We need the floor that ties a benchtop thermocycler together. Measure from the centre of its underside: x rearward, y sideways, z up.

- Below: a plinth, 231 x 127.76 mm and centred, lies flat against it. Its M3 screws come up at (±100, 0).
- Above: four pillars carry the heat pump. Their M4 screws pass at (-60, ±50) and (35, ±27).
- Sides: two panels rest on it at z = 3, with M3 threads at x = -111, 5 and 100, y = ±78. Their skins begin at y = ±82. The body ends at x = ±117.5.
- A circuit board sits with its underside at z = 6, on M3 points at (45.5, -67), (45.5, -11), (45.5, 24), (45.5, 67) and (107.5, ±67).
- Two 8 mm drain hoses leave at (35.5, ±69). Drips also land near x = -71 and must get out.

The module weighs up to 98 N and stands on the plinth. Yearly need: 1,000.

The neighbours meet the floor on two flat faces 3 mm apart, so it is a flat 3 mm sheet of S235 steel, laser-cut and drilled. Zinc plating protects it from the drips.

It measures 235 x 163.6 mm, which leaves 0.2 mm to each side skin. The side screws stand at y = 78, outside the plinth's edge at 63.9, so they can be driven with the plinth in place. If the sides carried all the weight, each would put 49 N x 14.1 mm on a section of 235 x 3²/6 = 352 mm³, or 2 MPa.

Three millimetres also gives the plinth's M3 screws six turns of thread. The board's six holes are 4.2 mm, for standoffs that clinch in flush underneath, since the plinth must lie flat.

The hose holes are 8.4 mm wide and clear the plinth by 0.9 mm, so the hoses drain beside it. Two 4.5 mm holes at (-71, ±69) let out the drips at the front.

The part in build123d (millimetres):

```python
"""Floor. Its underside lies at z = 5 here: take off 5 for the brief's heights."""

from collections import namedtuple
from math import radians, tan
from build123d import *

RIGHT, LEFT = -1, 1
SIDES = (RIGHT, LEFT)
PITCH = {3: 0.5, 4: 0.7, 5: 0.8, 6: 1}
CLEAR = {3: 3.4, 4: 4.5}
FRONT = -117.5
REAR = 117.5
BOTTOM = 5
FLOOR_TOP = BOTTOM + 3
SKIN_Y = 82
RAIL_Y = 78
PANEL_Y = SKIN_Y - 0.2
WEEP_HOLES = [(-71, s * 69) for s in SIDES]  # let out the drips that land at the front
OUTLET_X = 35.5
OUTLET_Y = 69
HOSE = (8, 6)
PILLARS = [(x, s * y) for x, y in ((-60, 50), (35, 27)) for s in SIDES]
BOARD_SCREWS = [(45.5, -67), (45.5, -11), (45.5, 24), (45.5, 67), (107.5, -67), (107.5, 67)]
Bore = namedtuple("Bore", "at way d depth tap sink ream", defaults=(False, 0, False))
UP = (0, 0, 1)


def tapped(at, way, size, depth):
    return Bore(at, way, size, depth, tap=True)


def sunk(at, way, size, depth):
    """Clearance hole with the seat of an ISO 10642 head."""
    return Bore(at, way, CLEAR[size], depth, sink=2.24 * size)


FLOOR_SCREWS = [(x, s * RAIL_Y) for x in (-111, 5, 100) for s in SIDES]
PLINTH_SCREWS = [(-100, 0), (100, 0)]
FLOOR_HOLES = ([sunk((*p, BOTTOM), UP, 3, 5) for p in FLOOR_SCREWS] + [tapped((*p, BOTTOM), UP, 3, 5) for p in PLINTH_SCREWS]
               + [Bore((*p, BOTTOM), UP, 4.2, 5) for p in BOARD_SCREWS])
CUT, BASE = Mode.SUBTRACT, (Align.CENTER, Align.CENTER, Align.MIN)


def both(half, middle=0):
    return middle - half, middle + half


def rect(u, v, r=0, mode=Mode.ADD):
    """A rectangle between limits, in the current sketch."""
    with Locations((sum(u) / 2, sum(v) / 2)):
        size = abs(u[1] - u[0]), abs(v[1] - v[0])
        RectangleRounded(*size, r, mode=mode) if r else Rectangle(*size, mode=mode)


def slab(x, y, z, r=0, mode=Mode.ADD, draft=0):
    """A box between limits, with rounded upright corners; it narrows from z[0] to z[1] by the draft."""
    with BuildSketch(Plane.XY.offset(z[0])) as plan:
        rect(x, y, r)
    extrude(plan.sketch, z[1] - z[0], taper=draft, mode=mode)


def rod(d, length, at=(0, 0, 0), way=UP, mode=Mode.ADD, draft=0):
    with Locations(Plane(at, z_dir=way)):
        Cone(d / 2, d / 2 - length * tan(radians(draft)), length, align=BASE, mode=mode) if draft else Cylinder(d / 2, length, align=BASE, mode=mode)


def drill(holes):
    for h in holes:
        rod(h.d, h.depth, h.at, h.way, CUT)
        if h.tap:
            rod(h.d - PITCH[h.d], h.depth + 1.6 * PITCH[h.d], h.at, h.way, CUT)
        if h.sink:
            rod(h.sink, (h.sink - h.d) / 2, h.at, h.way, CUT, draft=45)


with BuildPart() as p:
    slab((FRONT, REAR), both(PANEL_Y), (BOTTOM, FLOOR_TOP))
    for x, y in PILLARS + WEEP_HOLES:
        rod(CLEAR[4], 3, (x, y, BOTTOM), mode=CUT)
    for s in SIDES:
        rod(HOSE[0] + 0.4, 3, (OUTLET_X, s * OUTLET_Y, BOTTOM), mode=CUT)
    drill(FLOOR_HOLES)

result = p.part
```
